This part joins a prosthetic knee's two lower pivots to a removable 30 mm shin tube. Measured rearward and up from the centre of the tube's entry, the front pivot is at (-17.5, 57): a 10 mm axle in two bushes, 12 mm outside with 1 mm flanges, between links whose inner faces are 42.1 mm apart. The rear pivot is at (10, 53): a fixed axle, 9.97 mm with a 10.02 mm head on the right, carries a link 20 mm wide with a 1 mm bush flange on each side. That link swings 45 degrees forward, over the front pivot. A spring housing screws in from below with an M22 x 1 thread, its shoulder 35 mm up; its 18.3 mm piston stands up to 44 mm and pushes on the link through a rod. A rubber guard of 34.2 mm bore grips the outside at 30 mm. Sitting back on the bent knee pulls the front pivot up and pushes the rear one down with 6.8 kN each. Expect sweat and rain; 2,000 a year.

Two pivots, a fork and a tube clamp in one piece would waste much bar, and 2,000 a year pays for a die, so this is an investment casting in stainless 420, milled, hardened to 34 HRC and honed.

The socket is 30 mm across and 35 deep in a 36 mm neck, which leaves 3 mm of wall, and 2.5 mm in the guard's groove. A 38 mm band stiffens its mouth, where an M6 screw closes a 2 mm slit. The slit ends below the guard's groove, and from there the neck is a closed ring up to 40 mm. Above that, a window only 21 mm wide lets the link swing, so thick cheeks remain to carry the 6.8 kN; its floor corners have 4 mm radii.

The front boss is 40 mm wide, which leaves 0.1 mm of play with the flanges. The fork is milled to 22.1 mm for the same reason. The rear bores are 10 mm on the right and 9.95 on the left, so the axle slides through the first ear and is gripped in both at the end. M4 screws from above keep it from walking.

The part in FreeCAD (millimetres):

```python
"""Lower body."""

import math
import FreeCAD as App
import Part
from FreeCAD import Vector

PIVOT_B = (-17.5, 57)  # lower front
PIVOT_C = (10, 53)  # lower rear
PIVOT_BORE, AXLE_D = 10, 9.97
PRESS = 0.02  # every axle is this tight in its seats
BUSH_OD = 12
COLLAR_T = 1
END_PLAY = 0.1
BOSS_W = 40
REAR_W = 20
FORK_W = REAR_W + 2 * COLLAR_T + END_PLAY
FORK_CAST_W, FORK_LEAD_IN = 21, 0.6
LEAD_IN = 0.4
EAR_LEAD_IN = 0.7
CAST_EDGE_R = 0.8
CORE_FILLET = 0.8  # in the corners of cored pockets
TUBE_D, TUBE_DEPTH = 30, 35  # socket for the 30 mm modular shin tube, H8
NECK_D = 36
BAND_D, BAND_H, BAND_EDGE_R, BAND_BLEND = 38, 14, 0.8, 1.6
GUARD_Z, GUARD_H, GUARD_SEAT_D = 29.7, 2.7, 35
CLAMP_AT, LUG_R, LUG_W, LUG_BLEND = (21, 6.5), 6.5, 22, 14
CLAMP_SEAT_D, CLAMP_SEAT_X, M6_CLEAR = 10.5, 8.8, 6.6
SLIT_W, SLIT_SAW_D, SLIT_END = 2, 50, (35, 8)
FLARE = [(GUARD_Z + GUARD_H, 18, 18, 18, 2, 2), (35.5, 18.5, 18.6, 18, 2.1, 2.05), (39, 19.6, 19.9, 18, 2.4, 2.25), (43, 21.4, 21.8, 18, 3, 2.5),
         (47, 23.4, 23.8, 18, 4, 2.7), (50.5, 25, 25.4, 17.8, 5, 2.8), (54, 26.5, 26.7, 17.5, 6, 2.9)]
BOSS_R = 10
CHEEK_W, CHEEK_CROWN = 35.6, (-5, 65.8)
RECESS = [(-17, 48), (-13.8, 41.2), (-7, 37.5), (0, 38.2), (5.2, 41.2), (8, 46)]
LOWER_EAR_W, LOWER_EAR_R, EAR_BLEND = 46, 9.3, 1.5
LOWER_EAR_FRONT = [(5.5, 63.4), (1.3, 59.5), (1.3, 49.7)]
EAR_BLEND_ZONE = [(-3, 42), (9, 42), (9, 62.7), (-3, 65.3)]
WINDOW_R = 2
WINDOW_FLOOR, WINDOW_FLOOR_R, WINDOW_FRONT = 40, 4, -9.4  # the neck is a closed ring up to this floor
LOWER_FORK_Y, LOWER_FORK_FOOT, LOWER_FORK_RUN_OUT, LOWER_FORK_MOUTH = 2.5, 46, 4, 61
CELLAR_TOP, CELLAR_R = 49, (17.5, 21.8)  # lightens the front of the flare
LOWER_SET_X = 17
HOUSING_THREAD, HOUSING_THREAD_Z = 22, 44.5  # M22 x 1
SOCKET_D = AXLE_D - PRESS
FAR = 60  # length of cuts that run right out of a piece
X, Y, Z = Vector(1, 0, 0), Vector(0, 1, 0), Vector(0, 0, 1)
TOP_ANGLE = 81


def step(point, length, angle):
    """The point that lies so far from another, at that angle."""
    return (point[0] + length * math.cos(math.radians(angle)), point[1] + length * math.sin(math.radians(angle)))


def on_axis(pivot, x=0.0):
    """The point on a pivot's axis at that x."""
    return Vector(x, *pivot)


def edges_where(shape, test):
    """The edges whose middles pass a test."""
    return [edge for edge in shape.Edges if test(edge.CenterOfMass)]


def edges_of(shape, curve):
    """The edges that lie on one type of curve."""
    return [edge for edge in shape.Edges if type(edge.Curve) == curve]


def polyline(*points):
    """Straight lines through points of the side view."""
    return Part.makePolygon([on_axis(p) for p in points])


def arc(start, middle, end):
    """An arc through three points of the side view."""
    return Part.Arc(on_axis(start), on_axis(middle), on_axis(end)).toShape()


def side_prism(curves, start, end):
    """An outline of the side view, made solid from one x to another."""
    face = Part.Face(Part.Wire(curves))
    return face.translated(X * start).extrude(X * (end - start))


def turned(points):
    """A solid of revolution about z, from the (radius, z) points of its half section."""
    section = [Vector(r, 0, z) for r, z in points]
    return Part.Face(Part.makePolygon(section + section[:1])).revolve(Vector(0, 0, 0), Z, 360)


def oval(z, half, front, rear, full_front, full_rear):
    """A level section between an ellipse (fullness 2) and a rectangle."""
    points = []
    for k in range(48):
        c, s = math.cos(math.tau * (k - 12) / 48), math.sin(math.tau * (k - 12) / 48)
        depth, n = (rear, full_rear) if s > 0 else (front, full_front)
        r = (abs(c) ** n + abs(s) ** n) ** (-1 / n)
        points.append(Vector(half * r * c, depth * r * s, z))
    curve = Part.BSplineCurve()
    curve.interpolate(Points=points, PeriodicFlag=True, Parameters=[float(k) for k in range(49)])
    return Part.Wire([curve.toShape()])


def pivot_bore(pivot, d, width, lead_in, left_d=None):
    """A reamed bore along x with a chamfer at each mouth; its left half may be smaller."""
    r, w = d / 2, width / 2
    left = [(0, r), (0, left_d / 2), (lead_in + r - left_d / 2 - w, left_d / 2)] if left_d else [(lead_in - w, r)]
    section = [(-w - 1, 0), (w + 1, 0), (w + 1, r + lead_in), (w, r + lead_in), (w - lead_in, r), *left, (-w, r + lead_in), (-w - 1, r + lead_in)]
    points = [on_axis(pivot, x) + Y * y for x, y in section]
    return Part.Face(Part.makePolygon(points + points[:1])).revolve(on_axis(pivot), X, 360)


def clamp_band():
    """The band around the foot of the neck, with the lug of the clamp screw."""
    angle = math.degrees(math.acos((LUG_W / 2 + LUG_BLEND) / (BAND_D / 2 + LUG_BLEND)))
    centre = step((0, 0), BAND_D / 2 + LUG_BLEND, angle)
    blend = [step((0, 0), BAND_D / 2, angle), step(centre, LUG_BLEND, 180 + angle / 2), (LUG_W / 2, centre[1])]
    right = [Vector(x, y, -1) for x, y in blend]
    left = [Vector(-x, y, -1) for x, y in blend]
    plan = Part.Wire([
        Part.Arc(left[0], Vector(0, -BAND_D / 2, -1), right[0]).toShape(),
        Part.Arc(*right).toShape(),
        Part.makePolygon([right[2], Vector(LUG_W / 2, FAR, -1), Vector(-LUG_W / 2, FAR, -1), left[2]]),
        Part.Arc(*left[::-1]).toShape(),
    ])
    clamp = Part.Face(plan).extrude(Z * (BAND_H + 2))
    heel, brow, fall = step(CLAMP_AT, LUG_R, -90), step(CLAMP_AT, LUG_R, 72), (CLAMP_AT[0] - 7, BAND_H)
    slope = Part.BSplineCurve()
    slope.interpolate(Points=[on_axis(fall), on_axis(brow)], InitialTangent=Y, FinalTangent=on_axis(step((0, 0), 1, -18)))
    side = [polyline(heel, (-FAR, 0), (-FAR, BAND_H), fall), slope.toShape(), arc(brow, step(CLAMP_AT, LUG_R, 0), heel)]
    clamp = clamp.common(side_prism(side, -BAND_D, BAND_D))
    # the rims are all curved, the other edges straight
    return clamp.makeFillet(BAND_EDGE_R, [e for e in clamp.Edges if type(e.Curve) != Part.Line])


def ear_block(half):
    """The ears' outline with its front corners rounded, so far to each side."""
    top = step(PIVOT_C, LOWER_EAR_R, TOP_ANGLE)
    outline = [polyline(top, *LOWER_EAR_FRONT), arc(LOWER_EAR_FRONT[-1], step(PIVOT_C, LOWER_EAR_R, -40), top)]
    block = side_prism(outline, -half, half)
    return block.makeFillet(2.5, edges_where(block, lambda p: abs(p.x) < 0.01 and p.y < PIVOT_C[0]))


def lower_skin():
    """The outside of the lower body."""
    curve = Part.BSplineCurve()
    curve.interpolate([on_axis(p) for p in RECESS])
    rim = polyline(RECESS[-1], (FAR, RECESS[-1][1]), (FAR, 2 * FAR), (RECESS[0][0], 2 * FAR), RECESS[0])
    recess = side_prism([curve.toShape(), rim], CHEEK_W / 2, CHEEK_W / 2 + FAR)
    recess = recess.makeFillet(1.2, [e for e in edges_of(recess, Part.BSplineCurve) if e.CenterOfMass.x < CHEEK_W / 2 + 0.01])

    body = Part.makeLoft([oval(*row) for row in FLARE], True, False, False, 8)
    width = BOSS_W - 2 * CAST_EDGE_R - 0.1
    body = body.common(Part.makeBox(width, 2 * FAR, 2 * FAR, Vector(-width / 2, -FAR, 0)))
    body = body.cut([recess, recess.mirror(Vector(0, 0, 0), X)])

    # cheeks between the two lower pivots
    crest, heel = step(PIVOT_B, BOSS_R - 0.05, 90), step(PIVOT_C, LOWER_EAR_R - 0.1, TOP_ANGLE)
    outline = [polyline(crest, (PIVOT_B[0], RECESS[0][1]), (PIVOT_C[0], RECESS[0][1]), heel), arc(heel, CHEEK_CROWN, crest)]
    body = body.fuse(side_prism(outline, -CHEEK_W / 2, CHEEK_W / 2)).removeSplitter()

    # boss of pivot B
    boss = Part.makeCylinder(BOSS_R, BOSS_W, on_axis(PIVOT_B, BOSS_W / 2), -X)
    boss = boss.makeFillet(CAST_EDGE_R, edges_of(boss, Part.Circle))
    body = body.fuse(boss).removeSplitter()

    # ears of pivot C
    ears = ear_block(LOWER_EAR_W / 2)
    ears = ears.makeFillet(0.9, edges_where(ears, lambda p: abs(p.x) > LOWER_EAR_W / 2 - 0.01))
    body = body.fuse(ears).removeSplitter()

    # blends from the ears' fronts into the cheeks
    blend = ear_block(CHEEK_W / 2 + EAR_BLEND + 0.2)
    blend = blend.fuse(Part.makeBox(CHEEK_W, FAR, FAR, on_axis(PIVOT_C) - Vector(CHEEK_W, FAR, FAR) * 0.5))
    blend = blend.makeFillet(EAR_BLEND, edges_where(blend, lambda p: abs(p.x - CHEEK_W / 2) < 0.01 and math.dist((p.y, p.z), PIVOT_C) < 2 * LOWER_EAR_R))
    zone = [polyline(*EAR_BLEND_ZONE, EAR_BLEND_ZONE[0])]
    blend = blend.common(side_prism(zone, CHEEK_W / 2 - 1, CHEEK_W / 2 - 1 + FAR))
    body = body.fuse([blend, blend.mirror(Vector(0, 0, 0), X)]).removeSplitter()

    # neck, with its blend into the band and the guard's groove
    r, g, b = NECK_D / 2, GUARD_SEAT_D / 2, BAND_D / 2 - 0.3
    neck = turned([(0, 0), (r, 0), (r, BAND_H / 2), (b, BAND_H - 2), (b, BAND_H - 0.2), (r, BAND_H + BAND_BLEND / 2), (r, GUARD_Z), (g, GUARD_Z), (g, GUARD_Z + GUARD_H + 1), (0, GUARD_Z + GUARD_H + 1)])
    neck = neck.makeFillet(BAND_BLEND, edges_where(neck, lambda p: abs(p.z - BAND_H - BAND_BLEND / 2) < 0.01))
    body = body.fuse(neck).removeSplitter()
    return body.fuse(clamp_band()).removeSplitter()


def lower_window():
    """The cored room for the rear link and the piston, open to the rear."""
    cellar = Part.makeCone(*CELLAR_R, CELLAR_TOP - WINDOW_FLOOR, Vector(0, 0, WINDOW_FLOOR))
    cellar = cellar.makeFillet(CORE_FILLET, edges_of(cellar, Part.Circle))
    cellar = cellar.fuse(Part.makeBox(FAR, FAR, FAR, Vector(-FAR / 2, -1, 0)))
    trough = Part.makeBox(FORK_CAST_W, 2 * FAR, CELLAR_TOP - WINDOW_FLOOR, Vector(-FORK_CAST_W / 2, -FAR, WINDOW_FLOOR))
    trough = trough.makeFillet(WINDOW_FLOOR_R, [e for e in trough.Edges if e.Length > FAR and e.CenterOfMass.z < WINDOW_FLOOR + 0.01])
    cellar = cellar.common(trough)

    lip, crest = step(PIVOT_B, BOSS_R - 0.6, 30), step(PIVOT_B, BOSS_R + 0.1, 88)
    foot = (PIVOT_B[0], CELLAR_TOP - 0.1)
    r = WINDOW_FRONT - foot[0]
    outline = [
        polyline(crest, (crest[0], 2 * FAR), (FAR, 2 * FAR), (FAR, CELLAR_TOP - 2), (PIVOT_B[0], CELLAR_TOP - 2), foot),
        arc(foot, step((foot[0], foot[1] + r), r, -45), (WINDOW_FRONT, foot[1] + r)),
        polyline((WINDOW_FRONT, foot[1] + r), (WINDOW_FRONT, lip[1])),
        arc((WINDOW_FRONT, lip[1]), step(PIVOT_B, BOSS_R - 0.5, 60), crest),
    ]
    window = side_prism(outline, -FORK_CAST_W, FORK_CAST_W)
    front = PIVOT_B[0] + 0.5
    room = Part.makeBox(FORK_CAST_W, 2 * FAR, 2 * FAR, Vector(-FORK_CAST_W / 2, front, 0))
    room = room.makeFillet(WINDOW_R, [e for e in room.Edges if e.Length > FAR and e.CenterOfMass.y < front + 0.01])
    return window.common(room).fuse(cellar).removeSplitter()


body = lower_skin()
body = body.cut(lower_window())

# tube socket and the spring housing's thread
r, t = TUBE_D / 2, HOUSING_THREAD / 2
body = body.cut(turned([(0, 0), (r + EAR_LEAD_IN, 0), (r, EAR_LEAD_IN), (r, TUBE_DEPTH), (t, TUBE_DEPTH), (t, HOUSING_THREAD_Z), (0, HOUSING_THREAD_Z)]))

# thrust faces of the fork, with a lead-in at the top
w, mouth = FORK_W / 2, FORK_W / 2 + FORK_LEAD_IN
foot = LOWER_FORK_FOOT - LOWER_FORK_RUN_OUT
half = [(w, foot), (w, LOWER_FORK_MOUTH), (mouth, LOWER_FORK_MOUTH + 3 * FORK_LEAD_IN), (mouth, 2 * FAR)]
points = [Vector(x, LOWER_FORK_Y, z) for x, z in half + [(-x, z) for x, z in half[::-1]]]
fork = Part.Face(Part.makePolygon(points + points[:1])).extrude(Y * FAR)
fork = fork.makeFillet(LOWER_FORK_RUN_OUT, [e for e in fork.Edges if e.Length > FORK_W + 1 and e.CenterOfMass.z < foot + 0.01])
body = body.cut(fork)

body = body.cut(pivot_bore(PIVOT_B, BUSH_OD, BOSS_W, LEAD_IN))
body = body.cut(pivot_bore(PIVOT_C, PIVOT_BORE, LOWER_EAR_W, EAR_LEAD_IN, SOCKET_D))
for side in (1, -1):
    body = body.cut(Part.makeCylinder(2, FAR, on_axis(PIVOT_C, side * LOWER_SET_X)))

# clamp: screw seat, clearance hole, M6 thread, slit
seat = on_axis(CLAMP_AT, CLAMP_SEAT_X)
body = body.cut(Part.makeCylinder(CLAMP_SEAT_D / 2, FAR, seat, X))
body = body.cut(Part.makeCylinder(M6_CLEAR / 2, CLAMP_SEAT_X, seat, -X))
body = body.cut(Part.makeCylinder(3, FAR, seat, -X))
front, rear = step(SLIT_END, SLIT_SAW_D / 2, 180), step(SLIT_END, SLIT_SAW_D / 2, 0)
slit = [polyline(rear, (rear[0], -FAR), (front[0], -FAR), front), arc(front, step(SLIT_END, SLIT_SAW_D / 2, 90), rear)]
body = body.cut(side_prism(slit, -SLIT_W / 2, SLIT_W / 2))

result = body
Part.show(result)
```
